A pair of these rods guides the foot binding of a walking platform up and down, so 40 are needed a year. From the rod's lower end, the first 3 mm stand in a deck socket, whose top 1 mm is widened to 12.8 mm, a foot block with an 8 mm bore surrounds it from 3 to 21 mm with an M3 set screw at 12, and a top bar starts at 196, with a socket 22 mm deep and M3 set screws at 203 and 214; between them runs a 45 mm linear ball bushing for an 8 mm shaft. The swinging leg pulls a rod sideways with as much as 61 N, up to 154 mm from the lower end, and a high step lifts the 5 kg platform by the top bar, which must not slip off.

The bushing's balls run directly on the rod, so its surface must be hard. Hardened and ground 8 mm shafting has that surface as bought; it is too hard to saw, so an abrasive wheel cuts it to 218 mm, and its chamfers and grooves are ground.

The side pull acts 133 mm above the foot block: 61 x 133 = 8.1 N m, or 161 MPa, with about 1.2 mm of bending.

A set screw on a hard, smooth rod could slip when the platform is lifted, so the rod holds by form. Two grooves at the top, 5.5 mm in diameter and 3.4 mm wide, let M3 screws stand in them like cross pins. A 6 mm groove near the lower end takes an E-clip under the foot block, and a shallow 7 mm groove takes that block's screw. All four lie outside the bushing's travel, so the running length stays whole.

The part in FreeCAD (millimetres):

```python
"""Guide rod."""

import FreeCAD as App
import Part
from FreeCAD import Vector

DECK_TOP = 70
B608 = (8, 22, 7)
AXLE_D = B608[0]
CLIP_GROOVE_D = 7
CHAMFER = 0.4
ROD_D = 8
ROD_L = 218
ROD_SOCKET = 3
ROD_CHAMFER = 0.5
FOOT_SET_Z = 9
ROD_GROOVE_W = 3.4
ROD_GROOVE_Z = ROD_SOCKET + FOOT_SET_Z - ROD_GROOVE_W / 2
TOP_BAR_Z = 263
TOP_BAR_SET_ZS = (7, 18)
ROD_NECK_D = 5.5  # the top bar's screws stand in two deep grooves of each rod, as cross pins would
ROD_CLIP_GROOVE_D = 6
ROD_CLIP_T = 0.7
ROD_CLIP_GROOVE_W = 0.75
ROD_Z = DECK_TOP - ROD_SOCKET
ROD_GROOVES = [(ROD_SOCKET - ROD_CLIP_T, ROD_CLIP_GROOVE_D, ROD_CLIP_GROOVE_W), (ROD_GROOVE_Z, CLIP_GROOVE_D, ROD_GROOVE_W),
               *[(TOP_BAR_Z + z - ROD_Z - ROD_GROOVE_W / 2, ROD_NECK_D, ROD_GROOVE_W) for z in TOP_BAR_SET_ZS]]  # start, diameter, width


def lathe(profile):
    """The solid of revolution of (radius, z) corners."""
    points = [Vector(r, 0, z) for r, z in profile]
    section = Part.Face(Part.makePolygon(points + points[:1]))
    return section.revolve(Vector(0, 0, 0), Vector(0, 0, 1), 360)


def rod_profile(d, z0, z1, edge=CHAMFER):
    return [(0, z0), (d / 2 - edge, z0), (d / 2, z0 + edge), (d / 2, z1 - edge), (d / 2 - edge, z1), (0, z1)]


def grooved(profile, grooves):
    """A rod's profile with grooves: start, diameter, width."""
    cuts = [p for z, d, width in sorted(grooves) for p in ((AXLE_D / 2, z), (d / 2, z), (d / 2, z + width), (AXLE_D / 2, z + width))]
    return profile[:-3] + cuts + profile[-3:]


rod = lathe(grooved(rod_profile(ROD_D, 0, ROD_L, ROD_CHAMFER), ROD_GROOVES))

result = rod
Part.show(result)
```
